A machine setter turns this needle with a 2 mm hex key to choose how fast trapped air leaves a pneumatic cushion, from shut to about 1.5 mm² open. Measured upward from the edge of its 3 mm seat, the housing has a 4.5 mm chamber, an M5 x 0.5 thread from 8.5 to 15 mm and a 7 mm bore above that. A retaining ring with a 5.6 mm opening lies at 22 mm, and the housing's top at 25.5 mm, which the needle must not pass. An O-ring of 1.5 mm cord has to seal in the 7 mm bore. Pressure peaks at 1.2 MPa, which pushes the needle out with 46 N. The setting must stay put, and 3,000 are needed a year.

Fine adjustment needs a slim cone and a fine thread, all on one axis, so the needle is turned from free-cutting steel.

The cone grows from 2.5 to 3.5 mm over 3.75 mm. It shuts where it measures 3 mm, and has diameter to spare if the seat is drilled large. From shut it rises 1.375 mm, or 2.75 turns; the cone then measures 2.63 mm at the seat and leaves π/4 × (3² - 2.63²) = 1.6 mm².

Above it, a 3.5 mm stem leaves the chamber open for air, followed by 5 mm of thread. The 6.9 mm collar has a 4.6 mm groove, which squeezes the O-ring by 0.3 mm. That seals the bore, and its friction holds the setting.

The collar meets the retaining ring before the thread runs out, so air cannot blow the needle out. A 4.4 mm nose with the hex socket passes through the ring and stays below the housing's top.

CAD program (build123d, mm):

```python
"""Cushion needle near. z = 0 is the edge of its seat; drawn three quarters of a turn (0.375 mm) open."""

import math
from build123d import *

M5_fine = (5, 0.5)
cover_h = 49
needle_well_depth = 3.5
needle_seat_z = {True: 29, False: 23.5}  # far and near cover
needle_bore_d = 7
needle_thread_z, needle_collar_z, needle_groove_z = (33.5, 38.5), 40, (41.3, 43.3)
needle_top, needle_nose_d, needle_groove_d, needle_socket = 47, 4.4, 4.6, 2
cone_d, cone_z = (2.5, 3.5), (-1.5, 2.25)  # the needle's point, from its seat
needle_lift = 1
Z = Vector(0, 0, 1)


def turned(outline, at=(0, 0, 0), along=Z):
    """A solid of revolution from (radius, length) corners."""
    plane = Plane(at, z_dir=along)
    corners = [plane.from_local_coords((r, 0, z)) for r, z in outline]
    return Solid.revolve(Face(Wire.make_polygon(corners)), 360, Axis(at, along))


def drill(at, along, d, depth, point=118):
    """A hole in the open part, at full diameter to its depth; point 180 gives a flat floor."""
    tip = d / 2 / math.tan(math.radians(point / 2)) if point < 180 else 0
    add(turned([(0, -0.5), (d / 2, -0.5), (d / 2, depth), (0, depth + tip)], at, along), mode=Mode.SUBTRACT)


def hex_socket(z, af, depth):
    """A hexagon socket sunk into the open part from the height z."""
    corners = [(af / math.sqrt(3) * math.cos(k * math.pi / 3), af / math.sqrt(3) * math.sin(k * math.pi / 3), z) for k in range(6)]
    add(Solid.extrude(Face(Wire.make_polygon(corners)), -Z * depth), mode=Mode.SUBTRACT)


def needle_outline(far):
    """(radius, height) corners from the tip up: cone, stem, thread, relief, sealing collar, nose. The collar ends just under the retaining ring."""
    r, major, nose, groove, stem = needle_bore_d / 2 - 0.05, M5_fine[0] / 2, needle_nose_d / 2, needle_groove_d / 2, cone_d[1] / 2
    seat = needle_seat_z[far]
    t0, t1, g0, g1, c0, c1 = [z - seat for z in (*needle_thread_z, *needle_groove_z, needle_collar_z, cover_h - needle_well_depth - needle_lift)]
    return [(cone_d[0] / 2, cone_z[0]), (stem, cone_z[1]), (stem, t0), (major - 0.5, t0), (major, t0 + 0.5), (major, t1), (major - 0.4, t1), (major - 0.4, c0),
            (r - 0.3, c0), (r, c0 + 0.3), (r, g0), (groove, g0), (groove, g1), (r, g1), (r, c1), (nose, c1), (nose, needle_top - seat)]


far = False

top = needle_top - needle_seat_z[far]
with BuildPart() as needle:
    add(turned([(0, cone_z[0]), *needle_outline(far), (0, top)]))
    drill((0, 0, top), -Z, needle_socket, needle_socket + 0.5)
    hex_socket(top, needle_socket, needle_socket)

result = needle.part
```
